Beside the steering column of a tow tractor, a seam and a screw show on top of the body. Design the cover that hides them on the right side, 300 a year. Mechanics must take it off by hand, with no tool.

Datums are the drive's upright axis and the body's top face; x is to the right, y to the rear.

- The column's side is at x = 75. The battery opening starts at y = 230.
- A round collar of 162 mm radius about the axis carries a turret. Follow its edge.
- The collar's ear reaches x = 178 between y = 72 and 100. Its screw, at (166, 86), stands 11 mm high.
- From y = 112 back the top is painted steel, near enough flat to x = 265. Ahead of that it is plastic.
- Stay below the turret's neck, 86 mm high.

It carries no load but knocks and floor shake. Indoors, 5 to 40 °C.

The steel under the rear half lets magnets hold the cover, so there is nothing to undo. Two seats take magnets of 12 × 3 mm, at (130, 185) and (222, 175), both over steel. The magnets are glued in, or they would stay on the steel when the cover is lifted.

Those seats, a thin even wall and a notch inside for the collar's ear need form on both faces. That is a moulding, even at 300 a year. PC-ABS stands the knocks. The wall is 3 mm. The magnets' bosses are cored out, but where they meet the top their own walls are about 3 mm thick too, and only some 1.8 mm would leave no sink marks. Rings would show on a smooth top, so the mould's top face must be grained to hide them; the model doesn't have this grain yet.

The cover has two steps. The inner one is 54 mm high and slopes down to 20 mm at its front; the outer one is 40 mm high and reaches x = 263. Both stay below the turret's neck. The front edge is cut to a radius of 163 mm, 1 mm clear of the collar, and the rear edge ends at y = 228.

The inner step hides the seam only out to x = 184. From there the outer step takes over: it starts at y = 106, 6 mm ahead of the steel's front edge, and hides the seam out to x = 260, where its corner is rounded. A start at y = 114 would lie 2 mm behind that edge and leave the seam bare. The step's front still clears the notch, which ends at y = 102.

Outside walls have 2° of draft and the outer edges are rounded by 10 to 14 mm. The top edges along the column and the collar, and the upright edges at their ends, are still sharp as drawn; they need a radius of 1 mm, for the hands that lift the cover. Everything leaves the mould straight up and down, without slides.

The part in CadQuery (millimetres):

```python
"""Right top cover."""

import math
import cadquery as cq

HOOD_SCREW = (166, 86)
COLLAR_R = 162
COLLAR_T = 6
COVER_WALL, COVER_X, COVER_END, COVER_R, COVER_NOSE, MOULD_DRAFT = 3, 78, 228, 10, 20, 2
COVER_MAGNETS, MAGNET = [(130, 185), (222, 175)], (12, 3)
COVER_CROWN, COVER_SHOULDER = (184, 45, 54), (263, 106, 40)  # outer x, front y, height; the shoulder starts ahead of the seam at y = 112
COLUMN_Y = 140


def sin(angle):
    return math.sin(math.radians(angle))


def cos(angle):
    return math.cos(math.radians(angle))


def tan(angle):
    return math.tan(math.radians(angle))


def span(x0, x1, y0, y1, z):
    """Draws a rectangle between its edges."""
    return cq.Workplane("XY", origin=((x0 + x1) / 2, (y0 + y1) / 2, z)).rect(x1 - x0, y1 - y0)


def rod(d, z0, z1):
    return cq.Workplane("XY", origin=(0, 0, z0)).circle(d / 2).extrude(z1 - z0)


def post(d, z0, z1, draft=1):
    """A round of diameter d at z0 that widens toward z1 by its draft."""
    return (
        cq.Workplane("XZ")
        .polyline([(0, z0), (d / 2, z0), (d / 2 + abs(z1 - z0) * tan(draft), z1), (0, z1)])
        .close()
        .revolve(360, (0, 0, 0), (0, 1, 0))
    )


def cover_body(wall):
    """The right top cover as a solid, or with a wall the room inside it."""
    (crown_x, crown_y, crown_h), (shoulder_x, shoulder_y, shoulder_h) = COVER_CROWN, COVER_SHOULDER
    slope = math.degrees(math.atan2(crown_h - COVER_NOSE, COLUMN_Y - crown_y))
    shoulder = (
        span(crown_x - 30, shoulder_x - wall, shoulder_y + wall, COVER_END - wall, -5)
        .extrude(shoulder_h + 5 - wall, taper=MOULD_DRAFT)
        .edges()
        .filter(lambda e: e.Center().z > 0 and e.Center().x > crown_x)
        .fillet(COVER_R + 4 - wall)
    )
    slope_plane = cq.Plane(
        origin=(0, crown_y, COVER_NOSE - wall / cos(slope)),
        xDir=(1, 0, 0),
        normal=(0, -sin(slope), cos(slope)),
    )
    above_slope = cq.Workplane(slope_plane).box(600, 600, 100, centered=(True, True, False))
    body = (
        span(COVER_X + wall, crown_x - wall, crown_y + wall, COVER_END - wall, -5)
        .extrude(crown_h + 5 - wall, taper=MOULD_DRAFT)
        .cut(above_slope)
        .edges()
        .filter(lambda e: e.Center().z > 0 and e.Center().x > COVER_X + 20)
        .fillet(COVER_R - wall)
    )
    return body.union(shoulder).cut(post(2 * (COLLAR_R + 1 + wall), -6, 80, MOULD_DRAFT))


def cover_room():
    """What the core forms: the room, the seats of two magnets and the notch over the collar's ear"""
    room = cover_body(COVER_WALL)
    for (x, y), height in zip(COVER_MAGNETS, (COVER_CROWN[2], COVER_SHOULDER[2])):
        room = (
            room.cut(post(MAGNET[0] + 3, 0, height, 0.6).translate((x, y, 0)))
            .union(post(MAGNET[0] - 2, height - COVER_WALL, 0, 0.6).translate((x, y, 0)))
            .union(rod(MAGNET[0] + 0.1, -1, MAGNET[1]).translate((x, y, 0)))
        )
    notch = span(120, HOOD_SCREW[0] + 13.5, HOOD_SCREW[1] - 16, HOOD_SCREW[1] + 16, -1).extrude(COLLAR_T + 6, taper=3)
    return room.union(notch)


def make_right_top_cover():
    below = cq.Workplane("XY", origin=(0, 0, -20)).box(600, 600, 20, centered=(True, True, False))
    return cover_body(0).cut(cover_room()).cut(below)


result = make_right_top_cover()
```
